- This part is the foot of a small stand that holds one end of a roller axle over a pallet changer's floor beam.
- Datum: X from a line 56 left of the beam's left side; Y from a line 83 in front of the axle.
- Beam: from x 56 to 136, its top flat from 62 to 130, with M8 threads on x 81, placed to suit this part.
- Three uprights are welded on top, each 50 wide, from y 58 to 108. They stand at x 51 to 63, 100 to 125 and 162 to 174.
- In front, a guide plate ends at y -10. Behind, a rail's seat begins at y 200.
- The axle is 115.5 above the beam; the uprights are cut to suit.
- Load: allow 1 kN upward at the right upright.
- Plated; 40 a year.

The right upright stands outside the beam, so the foot must reach over the edge and resist being pried up. It is a flat plate of 8 mm S235, laser-cut, 182 x 190. To the right it ends 8 beyond the last upright, which leaves room for a weld.

Its length of 190 nearly fills the space between guide plate and rail seat. The two 9 mm holes can then sit at y 30 and 160, in front of and behind the uprights, where a key reaches the screws.

The load prises about the left end of the beam's flat top. The screws pull with 1 kN x (168 - 62) / (81 - 62) = 5.6 kN together, which two M8 carry easily. In line with the screws, where the two holes leave 172 mm, the plate sees 1 kN x 87 mm / (172 x 8² / 6) = 47 MPa, far below the yield. The left corners are rounded by 25 and the right ones by 5.

The part in CadQuery (millimetres):

```python
"""Stand base."""

import cadquery as cq


def grid(xs, ys):
    return [(x, y) for y in ys for x in xs]


def pair(middle, spacing):
    return [middle - spacing / 2, middle + spacing / 2]


CLEAR = {4: 4.5, 5: 5.5, 6: 6.6, 8: 9, 10: 11, 12: 13.5, 16: 18, 20: 21}
STAND_LEFT, STAND_FRONT, STAND_BASE, STAND_BASE_T = -1046, 1100, (182, 190), 8
STAND_SCREWS = grid([-965], pair(1195, 130))


def relative(places, x, y):
    return [(a - x, b - y) for a, b in places]


w, length = STAND_BASE
result = (
    cq.Workplane("XY")
    .box(w, length, STAND_BASE_T, centered=False)
    .edges("|Z and <X").fillet(25)
    .edges("|Z and >X").fillet(5)
    .faces(">Z").workplane(origin=(0, 0, STAND_BASE_T))
    .pushPoints(relative(STAND_SCREWS, STAND_LEFT, STAND_FRONT))
    .hole(CLEAR[8])
)
```
